This member joins the wheelchair's two side beams in front and carries its centre. Datum: mid-width of the chair, underside of the member's low middle; x forward, z up.

- Side beams: undersides at z 89, middles at y ±340. Each has M8 threads at x −12, 26 either side of its middle, and at x 8 on it.
- Centre bars, 48 wide at y ±78, lie on top. Their M8 screws come down at x −7, y ±66 and ±90; their undersides are flush at z 0.
- A 4 mm steel rib, 62 deep, is welded on edge below, from x 21 to 25.
- Battery box: floor at z 20, out to y ±100.
- Also held: ball screw support (x −14, y ±10), rail ends (x 15.5, y ±78), actuator forks (y ±123), seat posts (y ±111), and a controller box in front (y ±50, ±170).

A kerb drop puts 1.74 kN up at each beam. Two a year.

The bar must rise 79 mm to the beams yet stay thin under the battery. I take 50 × 10 flat bar, 770 across, cranked at 45°. Alone it would fail: 1.74 kN × 262 mm is 456 N m, or 547 MPa. With the rib as tension chord 59.5 mm below, the bar becomes the compression chord and carries 7.7 kN.

S355 welds to the rib and bends cold. The inside radius is 40, four thicknesses, because the weld crosses the bends.

It is laser-cut and cranked. Welding pulls it out of line, so every hole is drilled after straightening, in a jig. Centre bars and rail ends get threads in the bar. The support, forks and posts get countersunk holes, so no head stands up under the battery or down by the rib. The controller box screws into four M5 threads in the front edge. Powder coating comes last.

The model, in build123d:

```python
"""Front cross-member."""

import math
from functools import cache
from build123d import *

PITCH = {3: 0.5, 4: 0.7, 5: 0.8, 6: 1, 8: 1.25, 10: 1.5, 12: 1.75}  # ISO 261 coarse threads
CLEAR = {3: 3.4, 4: 4.5, 5: 5.5, 6: 6.6, 8: 9, 10: 11, 12: 13}  # ISO 273 clearance holes
SUNK_HEAD = 2.24  # ISO 10642 head, times the thread
GAUGE = 680
BEAM_Z = 450
CROSS_W, CROSS_T, CROSS_Z = 50, 10, 361
CROSS_R = 40  # four thicknesses, since a rib is welded across the cold bends
CROSS_FRONT, CROSS_REAR = 150, -419
CROSS_KNEE, CROSS_END = 209, 385  # y of the lower bends and of the ends
RIB_X = {CROSS_FRONT: 21, CROSS_REAR: 6}  # from a cross-member's middle to the rear face of the rib that is welded under it
RIB_SPANNER_ROOM = 13
CROSS_BOLTS = {x: [(-12, -26), (-12, 26), (rib - RIB_SPANNER_ROOM, 0)] for x, rib in RIB_X.items()}  # about the beam's middle line
FRAME_X, FRAME_L = (CROSS_FRONT + CROSS_REAR) / 2, CROSS_FRONT - CROSS_REAR + CROSS_W
BAR_W = 48
BAR_Y = 78
BAR_BOLT_X, BAR_BOLT_Y = FRAME_L / 2 - 32, 12
RAIL_PITCH = 60
LIFT_RAIL_HOLES = [FRAME_X + k * RAIL_PITCH for k in range(-4, 6)]
SUPPORT_X = 128
SUPPORT_T = 16
SUPPORT_BOLT_Y = 10
CRANK_T = 10
GUIDE_T = 12
GUIDE_Y = BAR_Y + BAR_W / 2
CRANK_BUSH = (16, 18, 12, 24, 1)
CRANK_FOOT_T = 3
SEAT_LUG_SCREW_X = 12.5
POST_Y = 111
CRANK_Y = GUIDE_Y + GUIDE_T + CRANK_FOOT_T + CRANK_BUSH[4]
ACTUATOR_Y = CRANK_Y + CRANK_T / 2
CONTROL_BOLTS = (-170, -50, 50, 170)
X, Y, Z = Vector(1, 0, 0), Vector(0, 1, 0), Vector(0, 0, 1)


def both(size):
    return (-size, size)


def at(point=(0, 0, 0), way=Z, x=None):
    """A place at a point, with its z along way."""
    return Location(Plane(point, x_dir=x if x is not None else Y if abs(Vector(way).X) > 0.9 else X, z_dir=way))


def outline(*corners):
    """A face inside corners (x, y) or (x, y, radius)."""
    runs = []
    for before, corner, after in zip(corners[-1:] + corners[:-1], corners, corners[1:] + corners[:1]):
        tip = Vector(*corner[:2])
        if len(corner) == 2:
            runs.append([tip])
            continue
        back, on = (Vector(*before[:2]) - tip).normalized(), (Vector(*after[:2]) - tip).normalized()
        half = math.acos(back.dot(on)) / 2
        reach, rise = corner[2] / math.tan(half), corner[2] / math.sin(half) - corner[2]
        runs.append([tip + back * reach, tip + (back + on).normalized() * rise, tip + on * reach])
    return joined(runs)


def joined(runs):
    """A face from corners (one point) and arcs (three points), with lines between them."""
    edges = []
    for run, following in zip(runs, runs[1:] + runs[:1]):
        if len(run) == 3:
            edges.append(Edge.make_three_point_arc(*run))
        if (following[0] - run[-1]).length > 1e-6:
            edges.append(Edge.make_line(run[-1], following[0]))
    face = Face(Wire(edges))
    return face if face.normal_at().Z > 0 else -face


def folded(points, thick, radius):
    """The section of a sheet that is bent along a middle line, with that inside radius."""
    line, sides = [Vector(*p) for p in points], {1: [], -1: []}
    ways = [(b - a).normalized() for a, b in zip(line, line[1:])]
    for point, before, after in zip(line, ways[:1] + ways, ways + ways[-1:]):
        turn = before.cross(after).Z
        shift = Z.cross(before + after) * (thick / 2 / (1 + before.dot(after)))
        for hand, side in sides.items():
            corner = point + shift * hand
            side.append((corner.X, corner.Y) + ((radius + thick * (turn * hand < 0),) if abs(turn) > 1e-9 else ()))
    return outline(*sides[-1], *sides[1][::-1])


def half_section(*corners):
    """What is revolved about z: corners as (diameter, z) or (diameter, z, radius)."""
    return Plane.XZ * outline(*[(d / 2, *rest) for d, *rest in corners])


def sink(points, way, *corners):
    """Cuts a round hole of steps (diameter, depth) at each point, into a face that looks along way."""
    cutter = Solid.revolve(half_section((0, 0), *[(d, -depth) for d, depth in corners], (0, -corners[-1][1]) if corners[-1][0] else (0, -corners[-1][1] / 2)), 360, Axis.Z)
    add([cutter.moved(at(point, way)) for point in points], mode=Mode.SUBTRACT)


def drill(points, way, d, depth):
    sink(points, way, (d, 0), (d, depth))


def countersink(points, way, m, depth):
    sink(points, way, (SUNK_HEAD * m, 0), (CLEAR[m], (SUNK_HEAD * m - CLEAR[m]) / 2), (CLEAR[m], depth))


def tap(points, way, m, depth, spare=3):
    """A blind thread, with the core hole so many pitches deeper and the drill's point."""
    core, floor = round(m - PITCH[m] + 0.01, 1), depth + spare * PITCH[m]
    sink(points, way, (m, 0), (m, depth), (core, depth), (core, floor), (0, floor + 0.3 * core))


CROSS_RISE = BEAM_Z - CROSS_T - CROSS_Z
CROSS_LINE = [(-CROSS_END, CROSS_RISE), (-CROSS_KNEE - CROSS_RISE, CROSS_RISE), (-CROSS_KNEE, 0), (CROSS_KNEE, 0), (CROSS_KNEE + CROSS_RISE, CROSS_RISE), (CROSS_END, CROSS_RISE)]


def cross_member(x):
    """Cranked flat bar at x, with the holes for the beams and the centre bars."""
    extrude(Plane.YZ * folded([(y, z + CROSS_T / 2) for y, z in CROSS_LINE], CROSS_T, CROSS_R), amount=CROSS_W / 2, both=True)
    drill([(dx, y + dy, CROSS_RISE + CROSS_T) for y in both(GAUGE / 2) for dx, dy in CROSS_BOLTS[x]], Z, CLEAR[8], CROSS_T)
    lap = FRAME_X + math.copysign(BAR_BOLT_X, x) - x
    drill([(lap, y + dy, CROSS_T) for y in both(BAR_Y) for dy in both(BAR_BOLT_Y)], Z, 8, CROSS_T)  # M8


@cache
def make_front_cross_member():
    with BuildPart() as member:
        cross_member(CROSS_FRONT)
        drill([(LIFT_RAIL_HOLES[-1] - CROSS_FRONT, y, CROSS_T) for y in both(BAR_Y)], Z, 5, CROSS_T)  # M5
        countersink([(SUPPORT_X + SUPPORT_T / 2 - CROSS_FRONT, y, CROSS_T) for y in both(SUPPORT_BOLT_Y)], Z, 6, CROSS_T)
        countersink([(x, y, CROSS_T) for x in both(SEAT_LUG_SCREW_X) for y in both(ACTUATOR_Y)], Z, 8, CROSS_T)
        countersink([(0, y, 0) for y in both(POST_Y)], -Z, 6, CROSS_T)
        tap([(CROSS_W / 2, y, CROSS_T / 2) for y in CONTROL_BOLTS], X, 5, 10)
    return member.part


result = make_front_cross_member()
```
